Two of these make the hoop over a driverless truck's deck. It is the handle for pushing the truck when it has broken down, and it braces the mast in its middle.

- Datum: the mast's axis at the top of the mast's foot plate, 470 mm above the floor.
- The foot is 229 mm out from the axis, in the 8 mm steel foot plate, whose hole will be cut to suit.
- The other end meets a steel hub on the mast. The hub's face is 25 mm from the axis, 50 mm wide, and spans 512 to 592 mm in height.
- A hand must close round it, with no sharp corner anywhere.
- One half alone must stand a 300 N push, forward or back, at its top.
- Indoors.
- 600 pieces a year.

Round tube suits the hand and is equally stiff whichever way it is pushed. At 32 mm a hand closes round it, and it lands fully on the hub's 50 mm face with room for the weld.

A 300 N push at the crown, 535 mm up, gives 160 N m at the foot plate. With a 2.5 mm wall the section modulus is 1590 mm³, so the stress is 101 MPa. Close to the hub the push is also 204 mm inboard of the foot and twists the leg, which brings the equivalent stress to 107 MPa. S235 takes that even if the other half and the mast don't help.

The leg leans in by 7°, turns through 83° at a centre-line radius of 100 mm and runs level to the hub. That is one bend of about three tube diameters, which a common bending tool makes, and both ends are cut square. The lower end stands 5 mm deep in the foot plate, where it is welded from above.

The part in FreeCAD (millimetres):

```python
"""Hoop half. x and y start at the mast's axis; z starts at the floor, 470 mm below the brief's datum."""

import math
import FreeCAD as App
import Part
from FreeCAD import Vector

LEFT = Vector(0, 1, 0)
SHEET = 5
DECK_Z = 462
POLE_D = 40
HOOP_D, HOOP_WALL, HOOP_Y, HOOP_Z, HOOP_LEAN, HOOP_R = 32, 2.5, 229, 1005, 7, 100
HUB_W = POLE_D + 2 * SHEET


def tan(degrees):
    return math.tan(math.radians(degrees))


HOOP_START = DECK_Z + 3
HOOP_CORNER = HOOP_Y - (HOOP_Z - HOOP_START) * tan(HOOP_LEAN)

BEND = 90 - HOOP_LEAN
BEND_Y = HOOP_CORNER - HOOP_R * tan(BEND / 2)
bend_centre = Vector(0, BEND_Y, HOOP_Z - HOOP_R)
bend_axis = Vector(-1, 0, 0)


def disc(radius, centre):
    return Part.Face(Part.Wire(Part.makeCircle(radius, centre, LEFT)))


# Straight top, from the hub to the bend
hub_end = Vector(0, HUB_W / 2, HOOP_Z)
ring = disc(HOOP_D / 2, hub_end).cut(disc(HOOP_D / 2 - HOOP_WALL, hub_end)).Faces[0]
to_bend = Vector(0, BEND_Y - HUB_W / 2, 0)
top = ring.extrude(to_bend)

# Bend
bend_ring = ring.translated(to_bend)
bend = bend_ring.revolve(bend_centre, bend_axis, BEND)

# Leaning leg, from the bend down to the deck
leg_ring = bend_ring.rotated(bend_centre, bend_axis, BEND)
lean = math.radians(HOOP_LEAN)
leg_top = bend_centre + Vector(0, math.cos(lean), math.sin(lean)) * HOOP_R
leg = leg_ring.extrude(Vector(0, HOOP_Y, HOOP_START) - leg_top)

hoop = top.multiFuse([bend, leg]).removeSplitter()

result = hoop
Part.show(result)
```
